We need the solid insulation that covers the live conductor inside a 36 kV transformer bushing, 3,000 a year. The conductor is an upright 30 mm copper rod in an oil-filled porcelain bore of 72 mm.

Heights are measured down from the end face of a brass collar fixed on the rod, about 35 mm across. A flat centring ring closes the space at 437 mm. On some bushings it is set lower, down to 457 mm. Four oil notches in the ring's edge reach in to a 51 mm circle and must stay open. An earthed screen surrounds the porcelain from 316 to 367 mm.

The part goes on over the rod's M30 lower end before the ring does. It carries only its own weight, in mineral oil up to 90 °C. The bushing must withstand 70 kV at 50 Hz and 170 kV impulse. Air must not stay trapped against the rod.

The field in the oil is strongest at the rod, so that is where a solid barrier belongs. I use a plain tube of resin-bonded paper, wound on a mandrel and cured. It stands up to hot oil, and its even wall suits winding.

The 31 mm bore leaves 0.5 mm a side, enough to slide over the M30 thread. The wall is 3.5 mm. At 38 mm outside, the tube leaves (72 - 38) / 2 = 17 mm of oil to the porcelain and stays 6.5 mm inside the ring's notches.

The length is 436.5 mm. The tube stands on the centring ring with 0.5 mm free under the collar, so it isn't squeezed when the ring is set, and air round the rod can escape at the top. It reaches 70 mm below the earthed screen.

With the ring 20 mm lower, 20.5 mm of rod is bare at the top, about 295 mm above the screen.

The part in FreeCAD (millimetres):

```python
"""Insulating tube, upright, with its lower end at z = 0.

Names that end in _Z are heights over the tank cover, not depths below the collar as in the brief.
"""

import FreeCAD as App
import Part
from FreeCAD import Vector

COLLAR_GASKET = (66, 55.5, 2)  # a hard cushion with oil on both sides
TAIL_Z = -180
HEAD_Z = 418
SHOULDER_Z = HEAD_Z - 35
LUG_Z = TAIL_Z - 15  # underside of the terminal on the rod's lower end
TERMINAL_L = 80
NUT_H = 15
COLLAR_T = 16
SLEEVE_L = 18
COLLAR_Z = SHOULDER_Z - COLLAR_GASKET[2]
LOWER_WASHER = (56, 31, 4)
CENTRING = (67, 30.5, 6)
JAM_Z = LUG_Z + TERMINAL_L
CENTRING_Z = JAM_Z + NUT_H + LOWER_WASHER[2]
TUBE_Z, TUBE_PLAY = CENTRING_Z + CENTRING[2], 0.5
TUBE = (38, 31, COLLAR_Z - COLLAR_T - SLEEVE_L - TUBE_PLAY - TUBE_Z)


def make_washer(outside, inside, thickness):
    washer = Part.makeCylinder(outside / 2, thickness)
    return washer.cut(Part.makeCylinder(inside / 2, thickness))


result = make_washer(*TUBE)
Part.show(result)
```
